A narrow wall cover in an air shower needs stiffening where it spans a hand hole.

- The cover is 1.2 mm stainless sheet, 106 mm wide. Its screws sit on the centre line, 204 mm apart, one above the hole and one below.
- The hand hole is 70 mm wide and 180 mm high, with 8 mm corners, centred between those screws. It is cut in a frame whose front lies 2.8 mm behind the cover.
- A sponge strip runs down each side of the hole and pushes the cover out with 0.2 N per mm. The sponge is 4 mm thick when free and must stay squeezed by 20%, so the cover may bow by 0.4 mm at most.
- The stiffener is fixed to the cover's back and comes off with it. Cover and frame may be a millimetre out of line.
- The cover's front must stay plain, and is wiped with isopropanol.
- Yearly number: 2400.

Bare sheet isn't stiff enough here. With two strips pushing, it would bow by 5 x 0.4 x 204⁴ / (384 x 200,000 x 15.3) = 2.9 mm if free to tilt at the screws and pushed steadily. The sponge is squeezed by only 1.2 mm, so in the middle it would go nearly slack instead. Even held rigid at the screws, the sheet would bow by 0.6 mm under a steady push, and still by about 0.43 mm as the sponge eases, and 0.4 mm is allowed.

A channel with 30 mm legs is some 800 times stiffer than the sheet. It can be that tall because it stands in the hand hole, where nothing blocks it. I laser cut it from 1.2 mm 304, like the cover it is welded to, and fold two bends. The flat web lies on the cover.

It is 58 mm wide and 174 mm long. That leaves 6 mm at each side of the hole and 3 mm at each end, so a cover hung a millimetre out still goes in. Between rib and screw, 15 mm of bare sheet remain. The screw holds them at one point, and from its head the load spreads over some 38 mm of their width, so they bend by about 41 x 15³ / (3 x 200,000 x 5.5) = 0.04 mm. At the rib's open end, web and cover together carry the 41 N across to the legs, and give by about 41 x 58³ / (48 x 200,000 x 10.9) = 0.08 mm. That makes 0.12 mm of the 0.4 mm allowed.

The part in CadQuery (millimetres):

```python
"""Short post rib."""

import cadquery as cq

SHEET = 1.2  # cabinets, base, roof and wall panels
HAND_HOLE_W = 70
HAND_HOLE_H = 180
RIB_H, RIB_SIDE_ROOM, RIB_END_ROOM = 30, 6, 3  # channels
POST_RIB_W = HAND_HOLE_W - 2 * RIB_SIDE_ROOM


def channel_rib(length, width):
    """Lies along y, its web on the panel."""
    inside = (
        cq.Workplane("XY", origin=(0, 0, SHEET))
        .box(width - 2 * SHEET, length, RIB_H - SHEET, centered=(True, True, False))
        .edges("|Y and <Z")
        .fillet(SHEET)
    )
    return (
        cq.Workplane("XY")
        .box(width, length, RIB_H, centered=(True, True, False))
        .edges("|Y and <Z")
        .fillet(2 * SHEET)
        .cut(inside)
    )


rib = channel_rib(HAND_HOLE_H - 2 * RIB_END_ROOM, POST_RIB_W)

result = rib
```
